Each battery basket on the drone holds two packs end to end, and they must not knock together. Design the wall between them.

The basket is welded from 1.5 mm aluminium sheet. Inside, it is 146 mm from back wall to front wall and 176.5 mm from floor to rim. The bend between back wall and floor has a 2 mm inside radius. Each pack's end face stands 5 mm from the basket's middle, so there is 10 mm between the packs.

A pack weighs 15 kg. In a jolt it may lean on the wall with its own weight, about 150 N, spread over its end face. The wall should also tie the basket's front to its back. Rain must drain and every gram counts. 120 a year.

The basket is welded aluminium, so the divider is too: 1.52 mm 5052 sheet, laser-cut, welded in and coated with the rest. It takes 1.5 mm of the 10 mm, which leaves about 4 mm to each pack.

The outline fills the basket's section, so it can be welded to back, floor and front. Its two lower corners are cut off by 4 mm, which clears the bend and lets water past.

Two windows, 104 × 56 mm with 8 mm corners, save mass. Three level bars remain, about 64 mm wide in all. A pack's 150 N, spread over the 146 mm between the welds at back and front, bends them with at most 150 × 146 / 8 = 2,740 N mm. Over 25 mm³ that is about 110 MPa, under 60% of the sheet's yield of 193 MPa.

CAD program (CadQuery, mm):

```python
"""Basket divider, drawn flat: x runs from the back wall's outer face to the front, y up from the floor's underside."""

import cadquery as cq

SHEET_16 = 1.52
BASKET_W = 149
BASKET_H = 178
BASKET_T = SHEET_16
END_WINDOW = (104, 56, 8)
LATTICE_ROWS = (52, 128)

window_w, window_h, window_r = END_WINDOW

windows = (
    cq.Workplane("XY")
    .pushPoints([(BASKET_W / 2, z) for z in LATTICE_ROWS])
    .rect(window_w, window_h)
    .extrude(BASKET_T)
    .edges("|Z")
    .fillet(window_r)
)

divider = (
    cq.Workplane("XY", origin=(BASKET_T, BASKET_T, 0))
    .rect(BASKET_W - 2 * BASKET_T, BASKET_H - BASKET_T, centered=False)
    .extrude(BASKET_T)
    .edges("|Z and <Y")
    .chamfer(4)
    .cut(windows)
)

result = divider
```
